Design the hollow shaft of a robot elbow's motor. It turns at up to 5,400 rpm, with 1.5 N m at peak, and a cable sleeve of 22 mm, which doesn't spin with it, passes through it.

Take z 0 at the lower face of the upper bearing and z up toward the reducer. Both bearings are 6806 (30 x 42 x 7), at z 0 to 7 and -53 to -46. A spring presses the lower one upward with 200 N. The magnet rotor has a 33 mm bore, is bonded on, and fills z -38 to -8. An encoder ring of 30 mm bore sits at -67 to -61. A lip seal for 30 mm runs at 9.5 to 13.5, in grease. The reducer's wave generator, 30 mm bore with a flat 13.8 mm from the axis, fills 16 to 27 and is kept by a DIN 471 circlip. A cap is bonded over the end from 29 to 31. Thirty a year.

The neighbours leave a tube between 22 and 30 mm. I bore it to 24, which gives the sleeve 1 mm all round. Torque hardly matters: 1.5 N m on a 30/24 tube make about 0.5 MPa.

The shaft is 98 mm long, turned from C45 in two chuckings. Everything but the rotor has a 30 mm seat. The middle is 33 mm for the rotor, and its two ends are the bearings' shoulders, at z 0 and -46. A collar of 36 mm at z -8 stops the rotor as it is pushed on from below.

The bearing journals are ground to a light press fit. The seal's race is hardened first, since a lip in grease would wear a groove in soft steel. A milled flat drives the wave generator, and the circlip's groove begins where the generator ends. At the flat 1.8 mm of wall remains.

CAD program (FreeCAD, mm):

```python
"""J2 rotor shaft. Here z 0 lies 6 mm above the brief's: the lower face of the upper bearing is at z -6."""

import FreeCAD as App
import Part
from FreeCAD import Vector

LEAD_IN = 0.5
K5 = 0.006
STACK = 30  # strain wave size 20, 200 W
STATOR_TOP = -14
ROTOR_SEAT = 33
WINDING_ROOM = 12
SHAFT_D, SHAFT_BORE, SHAFT_TOP, SHAFT_FLAT = 30, 24, 25, 13.8
WAVE_Z = (10, 21)
CLIP_GROOVE = (28.6, 1.6)
TOP_BEARING_Z = -6
SHIELD_T = 8
SPIGOT = 4


def block(xs, ys, zs):
    """A box between three pairs of limits."""
    return Part.makeBox(xs[1] - xs[0], ys[1] - ys[0], zs[1] - zs[0], Vector(xs[0], ys[0], zs[0]))


def span(middle, size):
    return middle - size / 2, middle + size / 2


def turned(profile):
    """Revolves a half section of (diameter, z) corners about z."""
    points = [Vector(d / 2, 0, z) for d, z in profile]
    face = Part.Face(Part.makePolygon(points + points[:1]))
    return face.revolve(Vector(0, 0, 0), Vector(0, 0, 1), 360)


def ring(bore, d, zs):
    return turned([(bore, zs[0]), (d, zs[0]), (d, zs[1]), (bore, zs[1])])


barrel_end = STATOR_TOP - STACK - WINDING_ROOM
shaft_end = barrel_end - SHIELD_T - 9

end, seat, lower = shaft_end, SHAFT_D + K5, barrel_end + SPIGOT
rotor_shaft_profile = [
    (SHAFT_BORE + 1, end), (seat - 1, end), (seat, end + LEAD_IN), (seat, lower),
    (ROTOR_SEAT - 1, lower), (ROTOR_SEAT, lower + LEAD_IN), (ROTOR_SEAT, STATOR_TOP),
    (ROTOR_SEAT + 3, STATOR_TOP), (ROTOR_SEAT + 3, STATOR_TOP + 5), (ROTOR_SEAT, STATOR_TOP + 5),
    (ROTOR_SEAT, TOP_BEARING_Z), (seat, TOP_BEARING_Z),
    (seat, SHAFT_TOP - LEAD_IN), (seat - 1, SHAFT_TOP), (SHAFT_BORE + 1, SHAFT_TOP),
    (SHAFT_BORE, SHAFT_TOP - LEAD_IN), (SHAFT_BORE, end + LEAD_IN),
]

shaft = turned(rotor_shaft_profile)
shaft = shaft.cut(block((SHAFT_FLAT, SHAFT_D), span(0, SHAFT_D), (WAVE_Z[0], SHAFT_TOP)))  # drives the wave generator
shaft = shaft.cut(ring(CLIP_GROOVE[0], SHAFT_D + 1, (WAVE_Z[1], WAVE_Z[1] + CLIP_GROOVE[1])))

result = shaft
Part.show(result)
```
